A slotted light sensor reads slits in a ring on a turntable. Something must hold it up from the base plate, at the ring's edge. 50 a year.

Datum: table axis x 0, y 0; base plate's top z 0.

- Ring: 134 across, 1.5 thick, middle at z 82.
- Sensor: 4 g. Its seat must stand upright at x 75.5, facing the axis, to put the beam at radius 63.5. Two M3 screws, 19 apart, one above the other, centred at z 82, with nuts behind.
- Base plate: M4 threads at x 89.5, y ±9.
- The table's pedestal has a flange 124 across on the base plate.
- Cable saddles begin at y ±27, the housing's side is at x 135, and its top at z 97.
- The ring is already in place when the sensor is fitted.

The sensor weighs 4 g and nothing pushes on it, so a bent angle of 1.52 aluminium is enough. It is laser cut and bent once.

The foot points away from the table. Pointing inward, its 22 mm would run to x 53.5 and hit the pedestal's flange, which reaches 62, and the ring would cover its screws. Pointing outward, both M4 screws can be reached from above, and the bracket slides in from the side with the sensor's slot passing over the ring.

The upright is 32 wide and 95.8 high, which ends 4.3 above the upper sensor hole and stays under the housing. Its face toward the axis is the sensor's seat, and the bend lies behind that face. The M3 holes are 3.4 across, at z 72.5 and 91.5, with room behind for nuts.

The model, in OpenSCAD:

```openscad
// Index bracket.

$fn = 96;

SIDES = [-1, 1];
SHEET = 1.52;
BEND_R = 1.6;
PLATE_13 = 12.7;
CLEAR_3 = 3.4;
CLEAR_4 = 4.5;
FOOT_H = 14;
BED = FOOT_H + PLATE_13;
SENSOR_PITCH = 19;
SENSOR_BEAM = 12;
SPINDLE_TOP = 109.5;
INDEX_R = 63.5;
INDEX_X = INDEX_R + SENSOR_BEAM;
INDEX_Z = SPINDLE_TOP - SHEET / 2;
INDEX_BRACKET_W = 32;
INDEX_BRACKET_TOP = 122.5;
INDEX_BRACKET_SCREWS = [for (s = SIDES) [INDEX_X + 14, s * 9]];
BRACKET_FOOT = 22;
eps = 0.01;

// Points of an arc about c, from angle a to angle b
function arc(c, r, a, b, steps = $fn / 4) =
    [for (i = [0 : steps]) let (t = a + (b - a) * i / steps) c + r * [cos(t), sin(t)]];

// The section of a sheet bent to an L, with its outer faces on the axes
module folded(foot, height, radius = BEND_R, thickness = SHEET) {
    centre = [radius + thickness, radius + thickness];
    polygon(concat(
        [[0, height]],
        arc(centre, radius + thickness, 180, 270),
        [[foot, 0], [foot, thickness]],
        arc(centre, radius, 270, 180),
        [[thickness, height]]
    ));
}

// A cutter through the sheet, up from z = 0
module drill(d) {
    translate([0, 0, -eps])
        cylinder(d = d, h = SHEET + 2 * eps);
}

// Origin: the foot of the face that carries the index sensor
module bracket() {
    difference() {
        rotate([90, 0, 0])
            linear_extrude(INDEX_BRACKET_W, center = true)
                folded(BRACKET_FOOT, INDEX_BRACKET_TOP - BED);

        for (p = INDEX_BRACKET_SCREWS)
            translate([p[0] - INDEX_X, p[1], 0])
                drill(CLEAR_4);

        for (s = SIDES)
            translate([0, 0, INDEX_Z - BED + s * SENSOR_PITCH / 2])
                rotate([0, 90, 0])
                    drill(CLEAR_3);
    }
}

bracket();
```
